- Carries a servo's push and pull down a model glider's tail boom to the elevator.
- Datum: clamp on the servo arm, x aft along the boom.
- Clamp: 1.6 mm cross hole with a set screw; the owner undoes it to remove the tail.
- Guide sleeve: 1.0 mm bore, x 79 to 441. The rod enters from the rear.
- Clevis: M1 × 0.25 thread, 11 mm deep, its front end at x 459.8 and its pin at x 481.8. It must adjust by 3 mm either way.
- Stroke: 5.5 mm each way; the ends rise and fall up to 1.4 mm.
- Load: under 1 N in flight, 12 N if the elevator jams.
- Damp air. 10,000 a year.

The rod must slide in a 1.0 mm bore and flex slightly at its ends, so it is a straight spring-steel wire, stainless against damp. A 0.9 mm wire leaves 0.05 mm a side in the sleeve. It is slightly too thick to roll an M1 thread on, for the blank should be about the thread's pitch diameter, 0.84 mm. The last 12 mm must therefore be ground to 0.83 mm before rolling, which raises the crests to 1 mm.

The wire is 477.8 mm long. It reaches 10 mm past the clamp's centre, so the screw still grips it after any adjustment, and ends 8 mm inside the clevis. That is the middle of the adjustment, with 3 mm more depth to screw in.

The thread covers the last 12 mm and starts at x 455.8. With full forward stroke and 3 mm of adjustment it still stays about 6 mm behind the sleeve, so it never scrapes.

Push is the hard case. The free 79 mm ahead of the sleeve buckles at 9.7 N if both ends only pivot, and later as the sleeve steadies one end. A jam at 12 N is therefore marginal; flight loads are not.

The part in OpenSCAD (millimetres):

```openscad
// Elevator pushrod.

$fn = 96;

WING_PITCH = -2;
BOOM_Z = 20;
TAIL_Z = 34.8;
DECALAGE = 1;  // the wing's flat underside stands so much nose-up against the tailplane, and its chord 1.5: it glides hands-off at about 8 m/s
ELEVATOR_X = 669;
TAIL_SCREW_X = 647;
WIRE_D = 0.9;
ROD_THREAD = 1;
ROD_THREAD_LENGTH = 12;
ELEVATOR_SERVO_X = 188;
ELEVATOR_WIRE_Z = BOOM_Z;
ELEVATOR_HORN = 16;
CLEVIS_LENGTH = 22;
CLEVIS_GRIP = 8;
WIRE_OVERHANG = 10;
TAIL_PITCH = WING_PITCH - DECALAGE;
ELEVATOR_ARM = ELEVATOR_X - TAIL_SCREW_X;
ELEVATOR_LINK = [
    TAIL_SCREW_X + ELEVATOR_ARM * cos(TAIL_PITCH) - ELEVATOR_HORN * sin(TAIL_PITCH) - ELEVATOR_SERVO_X,
    0,
    TAIL_Z - ELEVATOR_ARM * sin(TAIL_PITCH) - ELEVATOR_HORN * cos(TAIL_PITCH) - ELEVATOR_WIRE_Z
];

// A cylinder on the z axis.
module bar(diameter, z_from, z_to) {
    translate([0, 0, z_from])
        cylinder(d = diameter, h = z_to - z_from);
}

// From the servo arm's hole to the end of the thread in the clevis.
function wire_length(link) = round((norm(link) - CLEVIS_LENGTH + CLEVIS_GRIP) * 10) / 10;

module rod() {
    length = wire_length(ELEVATOR_LINK);
    rotate([0, 90, 0]) union() {
        bar(WIRE_D, -WIRE_OVERHANG, length);
        bar(ROD_THREAD, length - ROD_THREAD_LENGTH, length);
    }
}

rod();
```
